- Carries a vehicle's rack lift, so that it is built on the bench and lowered in whole.
- Datum: lift axis; mm.
- Below: 8 mm floor plate, open to 84 across. M6 from below at (-172,-57), (-168,4) and into the guide shafts; dowels at (-40,-92), (40,92).
- Bearing: fixed inner ring, ten M5 on 97; outer ring, 122 to 165, turns.
- Four guide shafts, 16 thick, at (±78,±95).
- Camera post: spigot 62, three M4 on 71, 4 mm pin. Its flange, 80 across, centres the bearing's inner ring.
- Stop bridges: M5 at (±55.5,±103).
- Gearmotor legs: M6, pilots 10, at (-173,-20), (-173,-95), (-105,-100). Its shaft end, 26 wide, reaches 6 below the bearing's seat at (-135.3,-57.4).
- Switch bracket: M5 at (-145,0), (-131,0).
- Two camera leads, plugs 12.4 x 6.5, leave the centre under the bearing.
- Load: 4.2 kN, 620 N·m; 20 kN at a stop, between screw and shafts at the upper one, between screw and bridges at the lower.
- 600 yearly.

One plate has to hold bearing, shafts and gearmotor true to each other. I take ground S355, 12 mm thick, laser-cut to an L that covers only the lift and its motor. All that locates is then milled from above in one set-up.

- A ring from 120 to 170 mm is sunk 1 mm, so the turning outer race runs free.
- The leads pass through a radial groove, 18 wide and 9 deep, at 30 degrees. The nearest bearing screws stand 18 degrees to either side.
- A 32 mm hole clears the gearmotor's shaft end.
- Seats 10 mm across and 3 deep take the legs' pilots, which set the gears' centre distance.
- Screws for bearing and bridges come from below, countersunk, so the plate lies flat on the floor.

The groove leaves only 3 mm of steel. The bearing's inner ring over it bridges the spot, and at the upper stop so does the floor plate under it. At the lower stop the screw pulls the plate's middle up, away from the floor plate, so the spot is to be tested with 20 kN at both stops.

The part in CadQuery (millimetres):

```python
"""Lift base. z runs up the lift axis from the ground, 28 below the plate."""

from math import cos, radians, sin
import cadquery as cq

SIDES = (-1, 1)
LEAD_IN = 0.5


def polar(r, angle):
    return r * cos(radians(angle)), r * sin(radians(angle))


def circle_of(d, count, start=0):
    return [polar(d / 2, start + 360 * k / count) for k in range(count)]


def corners_of(dx, dy):
    return [(i * dx / 2, j * dy / 2) for i in SIDES for j in SIDES]


M5_CLEAR, M5_SUNK = 5.5, 11.2
DOWEL_TIGHT = 5.98
FLOOR_Z, FLOOR_T = 20, 8
FLOOR_TOP = FLOOR_Z + FLOOR_T
BASE_T, BASE_X, BASE_Y, BASE_EAR_Y = 12, (-184, -100, 100), 110, 16
BASE_TOP = FLOOR_TOP + BASE_T
BASE_SCREWS, BASE_DOWELS = [(-172, -57), (-168, 4)], [(-40, -92), (40, 92)]
RELIEF_D, RELIEF_DEPTH, WASHER_ROOM_D = (120, 170), 1, 32
GROOVE_W, GROOVE_DEPTH, GROOVE_ANGLE = 18, 9, 30  # passes the cameras' USB-C plugs, 12.4 x 6.5
INNER_SCREWS = circle_of(97, 10, GROOVE_ANGLE + 18)
MODULE = 2
WHEEL_TEETH = 105
PINION_TEETH = 42
CENTRES, PINION_ANGLE = MODULE * (WHEEL_TEETH + PINION_TEETH) / 2, 23
LIFT_AXIS = polar(CENTRES, 180 + PINION_ANGLE)
GUIDES = corners_of(156, 190)
GUIDE_D = 16
BRIDGE_Y = 103
BRIDGE_LEG = (49, 62)
BRIDGE_SCREWS = corners_of(sum(BRIDGE_LEG), 2 * BRIDGE_Y)
SPACERS = [(-173, -20), (-173, -95), (-105, -100)]
SPACER_PILOT_D = 10
SPACER_SEAT_L = 3
FLAG_SCREWS = [(-145, 0), (-131, 0)]
POST_D = 62
POST_SCREW_CIRCLE = 71
POST_DOWEL_TIGHT = 3.98
POST_SCREWS, POST_DOWEL = circle_of(POST_SCREW_CIRCLE, 3, GROOVE_ANGLE + 60), polar(POST_SCREW_CIRCLE / 2, GROOVE_ANGLE + 120)

ear, front, rear = BASE_X
plate = (
    cq.Workplane("XY", origin=(0, 0, FLOOR_TOP))
    .polyline([(ear, -BASE_Y), (rear, -BASE_Y), (rear, BASE_Y), (front, BASE_Y), (front, BASE_EAR_Y), (ear, BASE_EAR_Y)])
    .close()
    .extrude(BASE_T)
    .edges("|Z")
    .fillet(8)
)

# Screws sunk from below, where the workplane's y runs backwards
plate = (
    plate.faces("<Z")
    .workplane(origin=(0, 0, FLOOR_TOP))
    .pushPoints([(x, -y) for x, y in INNER_SCREWS + BRIDGE_SCREWS])
    .cskHole(M5_CLEAR, M5_SUNK, 90)
)

# Relief, fitting holes with their lead-ins, and plain holes from the top
plate = (
    plate.faces(">Z")
    .workplane(origin=(0, 0, BASE_TOP))
    .circle(RELIEF_D[1] / 2)
    .circle(RELIEF_D[0] / 2)
    .cutBlind(-RELIEF_DEPTH)
    .pushPoints([(0, 0)])
    .cskHole(POST_D, POST_D + 2 * LEAD_IN, 90)
    .pushPoints(GUIDES)
    .cskHole(GUIDE_D, GUIDE_D + 2 * LEAD_IN, 90)
    .pushPoints(BASE_SCREWS)
    .hole(6)
    .pushPoints(SPACERS)
    .cboreHole(6, SPACER_PILOT_D, SPACER_SEAT_L)
    .pushPoints(BASE_DOWELS)
    .hole(DOWEL_TIGHT)
    .pushPoints(FLAG_SCREWS)
    .hole(5)
    .pushPoints(POST_SCREWS)
    .hole(4)
    .pushPoints([POST_DOWEL])
    .hole(POST_DOWEL_TIGHT)
    .pushPoints([LIFT_AXIS])
    .hole(WASHER_ROOM_D)
)

groove = (
    cq.Workplane("XY", origin=(0, 0, BASE_TOP - GROOVE_DEPTH))
    .box(2 * BASE_Y, GROOVE_W, GROOVE_DEPTH, centered=(False, True, False))
    .rotate((0, 0, 0), (0, 0, 1), GROOVE_ANGLE)
)

result = plate.cut(groove)
```
